Background: the lower leg of a wearable seat slides inside its shank and locks at three heights. A sprung button in the leg catches a hole in the shank's back wall.

Requirements, measured outward or inward from the wall's inner face:
- Holes 11 mm across, 25 mm apart. Each is straight for 2.4 mm, then dished at 45° to the outer face, which is 4.3 mm out.
- The blind pocket in the leg is 13.4 mm across, narrowing to 13 mm. Its floor is 21 mm in.
- The spring is 6.4 mm across and 19.5 mm long as fitted, and stands on the pocket's floor.
- The seated wearer presses the leg up into the shank with 490 N.
- One finger releases it, and the button must then clear the hole completely.
- It should click into the next hole by itself.
- Dry and dusty surroundings; 40,000 pieces a year.

The button works in shear. Its nose is 10.6 mm across with a 5 mm core, which leaves 69 mm²: 490 N gives 7 MPa. On the hole's 2.4 mm straight land it presses with 490 / (10.6 × 2.4) = 19 MPa. Glass-filled polyamide carries both, and a moulding needs no further work.

A shoulder, 12.8 mm across, stops against the inside of the wall and keeps the button in. The nose is 9.8 mm long, so at rest it stands 5.5 mm out of the shank, where a finger finds it. Its end is domed, and the finger follows it into the dish.

Nose and body together are 20.3 mm long. That fits the 21 mm between wall and pocket floor, so the nose can be pressed wholly clear of the hole.

The spring sits in a bore 7 mm wide and 9 mm deep. The narrower core runs on into the nose and keeps most of the wall at nearly 3 mm, so that it cools evenly.

CAD program (CadQuery, mm):

```python
"""Lock button."""

import math
import cadquery as cq

DRAFT = 0.6
BUTTON = dict(body=12.8, length=10.5, nose=10.6, tip=9.8, dome=1.5, bore=7, deep=9, core=5)


def tan(a):
    return math.tan(math.radians(a))


def button(body, length, nose, tip, dome, bore, deep, core):
    """Origin: its shoulder, which the spring holds against the wall. The domed nose points down."""
    brim = (nose / 2 - tip * tan(DRAFT), dome - tip)
    radius = (brim[0] ** 2 + dome ** 2) / (2 * dome)
    half = math.atan2(dome, brim[0])  # half the angle of the dome's arc
    return (
        cq.Workplane("XZ")
        .polyline([
            brim, (nose / 2, 0), (body / 2, 0), (body / 2 - length * tan(DRAFT), length), (bore / 2 + deep * tan(DRAFT), length),
            (bore / 2, length - deep), (core / 2, length - deep), (core / 2 - 0.1, nose / 4 - tip), (0, nose / 4 - tip), (0, -tip),
        ])
        .threePointArc((radius * math.sin(half), radius * (1 - math.cos(half)) - tip), brim)
        .close()
        .revolve(360, (0, 0, 0), (0, 1, 0))
    )


result = button(**BUTTON)
```
